A locker door wraps round the cabinet's corner, and two of these join its skin to the hinge pins. Eight a robot, so 2,400 a year.

Datum: centre of the skin's corner curve, in plan. The skin's inner face has a radius of 63 mm. The 4 mm pin stands upright at (58, -5). It runs in two lined bronze bushes, 5.5 mm outside, pressed in from above and below, with flanges 0.9 mm thick.

The fixed half of the hinge has a slot 22.4 mm high, whose floor is 5.5 mm from the pin's axis.

On the skin, at -26 degrees and at the leaf's mid-height, an M4 stud points to the centre. It is 10 mm long with a 5.5 mm collar, and takes a flange nut 4.5 mm high and 10 mm across. The leaf is also bonded to the skin.

The door swings 110 degrees by hand. A person leaning on it pulls one leaf with 90 N and presses it down with 110 N.

The leaf has the same section over its whole height, and 2,400 pieces use about 48 m of it a year. So it is sawn from a 6063-T6 extrusion, and only the two holes are machined.

Its back is an arc of 63 mm radius that fits the skin, reaching from the pin round to -36 degrees, which gives the adhesive a broad face. A bond alone could peel when the door is pulled, so the inside has a flat square to the stud. The metal is 4.5 mm thick there; with the nut that makes 9 mm, inside the stud's 10 mm. The 6 mm hole clears the stud's collar.

Round the pin the section ends in a knuckle of 4.8 mm radius. It clears the slot's floor by 0.7 mm and leaves 2 mm of wall round the 5.5 mm bore. A pull of 90 N gives about 1 MPa there.

At 20 mm high plus two flanges it takes up 21.8 mm, so it has 0.6 mm of play in the slot.

CAD program (OpenSCAD, mm):

```openscad
// Hinge leaf.

$fn = 96;

CORNER_R = 65;
DOOR_T = 2;
DOOR_IN = CORNER_R - DOOR_T;
PIVOT = [58, -5];  // close under the skin's edge, so that the wrapped door can swing
LEAF_H = 20;
LEAF_ANGLE = -36;
HINGE_BUSH_D = 5.5;
LEAF_T = 4.5;
STUD_ANGLE = -26;
STUD_HOLE = 6;
ARC_STEPS = 48;
eps = 0.01;

function polar(r, angle) = r * [cos(angle), sin(angle)];

// Points from one angle up to, but without, the other.
function arc(centre, r, from, to) =
    [for (i = [0 : ARC_STEPS - 1]) centre + polar(r, from + (to - from) * i / ARC_STEPS)];

// Its flat takes the nut of a stud on the skin, which keeps the bond from peeling.
module hinge_leaf_section() {
    angle = atan2(PIVOT[1], PIVOT[0]);
    knuckle = DOOR_IN - norm(PIVOT);
    flat = [for (along = [-10.5, 6])
        polar(DOOR_IN - LEAF_T, STUD_ANGLE) + polar(along, STUD_ANGLE + 90)];
    polygon(concat(
        arc([0, 0], DOOR_IN, angle, LEAF_ANGLE),
        [polar(DOOR_IN, LEAF_ANGLE)],
        flat,
        arc(PIVOT, knuckle, angle + 180, angle)
    ));
}

difference() {
    linear_extrude(LEAF_H, center = true)
        hinge_leaf_section();
    translate(PIVOT)
        cylinder(d = HINGE_BUSH_D, h = 2 * LEAF_H, center = true);
    rotate([0, 0, STUD_ANGLE])
        translate([DOOR_IN - LEAF_T - eps, 0, 0])
            rotate([0, 90, 0])
                cylinder(d = STUD_HOLE, h = LEAF_T + 2 * eps);
}
```
